Under each front rotor pod of a small drone goes a leg that carries a rubber foot. Take the rotor axis and the flat lower face of the pod's cap as datum. The pod is 24 mm across, and the cap has a central boss 10.7 mm across at its root and 2.7 mm high. Two pilot holes for 1.4 mm screws open in the cap 6.2 mm outboard, 4.75 mm to each side. A pin on the pod, 2.3 mm across, points outboard 3.7 mm above the cap's face and ends 16.9 mm from the axis. The rubber foot sits 39.8 mm below the cap's face, and its locating hole, 2.7 mm across and 1.5 mm deep, lies 10.7 mm outboard. A hard landing brings 5 N from any direction. The need is 100,000 a year, two per aircraft.

A 5 N side load at the foot, about 42 mm below the cap, makes some 210 N mm at the joint. That decides the fastening more than the leg itself. Two screws 9.5 mm apart take it sideways, at about 22 N on one of them. Along the arm they would sit almost in line, so the leg's top reaches up outside the pod, and a 2.6 mm hole there hooks over the pin.

The leg is a hollow ABS moulding with 1.1 mm walls. It tapers from about 11 mm deep at the cap to 6.2 mm at the foot, as the bending moment falls. A long core from the open top forms the inside, and one slide makes the pin hole. Screw bosses 6.5 mm high stand on the cap, with the heads sunk in them. They are 4.7 mm across, which clears the root of the cap's central boss by 0.1 mm and leaves 0.8 mm of wall round the heads. At 5.1 mm they would cut 0.09 mm into that root. A peg 2.6 mm across and 1.5 mm long on the closed lower end locates the rubber foot.

CAD program (CadQuery, mm):

```python
"""Leg. The origin is on the rotor axis, 2.5 mm above the cap's lower face; x points outboard and z down to the foot."""

import math
import cadquery as cq

WALL = 1.2
PIN_DRAFT = 0.6
SMALL = 1.4  # thread-forming screws
CLEAR = {SMALL: 1.7}
HEAD_ROOM = {SMALL: 2.85}
ARM_WALL = 1.1
POD_R = 12
CAP_TOP = 2.5
LEG_SCREW_AT, LEG_BOSS_TOP = (6.2, 4.75), 9
LEG_BOSS_D = 4.7  # clears the root of the cap's central boss
LEG_ROWS = [(-5, [(5.5, 0), (9, 5.8), (17.6, 3.7)]), (42.3, [(7.2, 0), (9, 3.2), (13.6, 2.6)])]
LEG_TIP_X = 10.7
LEG_PEG_D = 2.6
LEG_HOLE_Z = -WALL
LEG_HOLE_D = 2.6


def outline(corners, z, inset=0.0):
    """A closed wire at z through convex, counterclockwise corners (x, y, radius), moved inward by inset."""
    points = [cq.Vector(c[0], c[1], z) for c in corners]
    turns = []
    for k, corner in enumerate(corners):
        a = (points[k] - points[k - 1]).normalized()
        b = (points[(k + 1) % len(points)] - points[k]).normalized()
        at = points[k] + cq.Vector(-a.y - b.y, a.x + b.x, 0) * (inset / (1 + a.dot(b)))
        reach = (corner[2] - inset) * math.tan(a.getAngle(b) / 2)
        turns.append((at - a * reach, a, at + b * reach))
    edges = []
    for (start, heading, end), following in zip(turns, turns[1:] + turns[:1]):
        edges.append(cq.Edge.makeTangentArc(start, heading, end))
        edges.append(cq.Edge.makeLine(end, following[0]))
    return cq.Wire.assembleEdges(edges)


def slope(angle):
    return math.tan(math.radians(angle))


def pin(x, y, z0, z1, d, draft=PIN_DRAFT):
    """A round pin or hole, d across at z0 and slimmer toward z1."""
    height = abs(z1 - z0)
    return cq.Solid.makeCone(
        d / 2, d / 2 - height * slope(draft), height, cq.Vector(x, y, z0), cq.Vector(0, 0, math.copysign(1, z1 - z0))
    )


def post(x, y, tip, root, d):
    """A boss, d across at its tip and stouter toward its root."""
    return pin(x, y, tip, root, d, -PIN_DRAFT)


def rib(x, y, angle, length, tip, root, t):
    """A rib that runs from x, y at an angle, t thick at its tip."""
    grow = 2 * (tip - root) * slope(PIN_DRAFT)
    return (
        cq.Workplane("XY", origin=(length / 2, 0, root))
        .rect(length + grow, t + grow)
        .workplane(offset=tip - root)
        .rect(length, t)
        .loft(ruled=True)
        .rotate((0, 0, 0), (0, 0, 1), angle)
        .translate((x, y, 0))
    )


def leg_section(corners):
    inner, side, outer = corners
    return [(*inner, 1.4), (side[0], -side[1], 1.6), (outer[0], -outer[1], 1.7), (*outer, 1.7), (*side, 1.6)]


def leg_body(inset):
    sections = [outline(leg_section(corners), z - inset, inset) for z, corners in LEG_ROWS]
    return cq.Workplane(obj=cq.Solid.makeLoft(sections, True))


x, y = LEG_SCREW_AT
leg = leg_body(0)
for side in (-y, y):
    boss = cq.Workplane(obj=pin(x, side, CAP_TOP, LEG_BOSS_TOP, LEG_BOSS_D))
    leg = leg.union(boss.union(rib(x, side, -math.copysign(34, side), 3.2, LEG_BOSS_TOP, CAP_TOP, 3.4)))

peg = cq.Workplane("XY", origin=(LEG_TIP_X, 0, LEG_ROWS[1][0])).circle(LEG_PEG_D / 2).extrude(1.5)
leg = leg.union(peg)

leg = leg.cut(leg_body(ARM_WALL)).cut(cq.Workplane(obj=post(0, 0, CAP_TOP, -6, 2 * POD_R + 0.3)))

for side in (-y, y):
    head = cq.Workplane(obj=post(x, side, LEG_BOSS_TOP - 1.3, LEG_BOSS_TOP + 3, HEAD_ROOM[SMALL]))
    shank = cq.Workplane("XY", origin=(x, side, CAP_TOP)).circle(CLEAR[SMALL] / 2).extrude(LEG_BOSS_TOP - CAP_TOP)
    leg = leg.cut(head).cut(shank)

result = leg.cut(cq.Workplane("YZ", origin=(15, 0, LEG_HOLE_Z)).circle(LEG_HOLE_D / 2).extrude(4))
```
